One side of a robot's six-sided base carries the fittings that people use. Positions count from the middle of the panel's lower edge, with "ahead" toward the robot's front.

- It fills 260 mm between two corners and is 172 mm high. Corner pieces and a deck behind it are cemented on.
- A laser scanner inside looks out level, 140 mm up. It needs a clear view from 40 mm behind the middle to within 10 mm of the front end, but no finger may enter.
- A range sensor looks out 55 mm up, in the middle: window rim 13.4 mm, two M3 screws 28 mm apart.
- It also carries a snap-in rocker switch (23 mm hole), an M12 charging socket and an antenna socket with a 6.35 mm thread. The antenna should stand high and clear of the scanner's view.
- Indoors, with knocks from chairs. 20 a year.

Everything here is a hole in a flat plate, so I rout the panel from 3 mm ABS sheet, with no bend. A 3 mm cutter gets into the smallest holes, of 3.4 mm, and the slot's corners, of 3 mm radius. I don't cut it by laser: ABS melts at the edges and its fumes hold hydrogen cyanide. ABS cements well to the parts behind it, and a mould for twenty a year is out of the question.

The scanner's slot is 166 mm long and 11 high, centred 41 mm ahead of the middle. It runs from 42 mm behind the middle to 6 mm from the front end, and that last strip keeps the panel whole at the corner.

The switch and the charging socket sit side by side 95 mm up, 34 mm apart, between slot and range sensor. That leaves 28 mm of sheet between the switch's hole and the slot. The range sensor gets a 14 mm hole for its rim and two of 3.4 mm. The antenna's 6.5 mm hole is 100 mm behind the middle and 158 mm up, well past the slot's rear end.

CAD program (FreeCAD, mm):

```python
"""Service panel."""

import FreeCAD as App
import Part
from FreeCAD import Vector

SIDES = (1, -1)
CLEAR = {2.5: 2.9, 3: 3.4, 4: 4.5, 5: 5.5}  # ISO 273, medium
LONG_FACE, SHORT_FACE, PANEL_T, SHELL_LOW, SHELL_TOP = 260, 178, 3, 55, 227
SWITCH_AT = (18, 95)
SWITCH_HOLE = 23
CHARGE_AT = (-16, 95)
CHARGE_HOLE = 12.2
ANTENNA_AT = (-100, 158)
ANTENNA_HOLE = 6.5
SCANNER_Z = 165
SCANNER_BEAM = 30
SCAN_SLOT_H, SCAN_SLOT_END = 11, 6  # the scanner's slot, too narrow for a finger
SCAN_SLOT_Y, SCAN_SLOT_AHEAD = SCANNER_Z + SCANNER_BEAM - SHELL_LOW, (LONG_FACE - SHORT_FACE) / 2
RANGER_EYE = 14
RANGER_BOLTS = 28
RANGER_AT = (0, 55)
RANGER_HOLES = [((0, 0), RANGER_EYE), *[((s * RANGER_BOLTS / 2, 0), CLEAR[3]) for s in SIDES]]
width = LONG_FACE
holes = [(SWITCH_AT, SWITCH_HOLE), (CHARGE_AT, CHARGE_HOLE), (ANTENNA_AT, ANTENNA_HOLE)]
holes += [((RANGER_AT[0] + x, RANGER_AT[1] + y), d) for (x, y), d in RANGER_HOLES]

panel = Part.makeBox(width, SHELL_TOP - SHELL_LOW, PANEL_T, Vector(-width / 2, 0, 0))

slot_length = SHORT_FACE - 2 * SCAN_SLOT_END
slot = Part.makeBox(
    slot_length,
    SCAN_SLOT_H,
    PANEL_T,
    Vector(SCAN_SLOT_AHEAD - slot_length / 2, SCAN_SLOT_Y - SCAN_SLOT_H / 2, 0),
)
corners = [e for e in slot.Edges if e.BoundBox.XLength < 0.01 and e.BoundBox.YLength < 0.01]
slot = slot.makeFillet(PANEL_T, corners)

cutters = [slot]
for (x, y), d in holes:
    cutters.append(Part.makeCylinder(d / 2, PANEL_T + 2, Vector(x, y, -1)))

result = panel.cut(cutters)
Part.show(result)
```
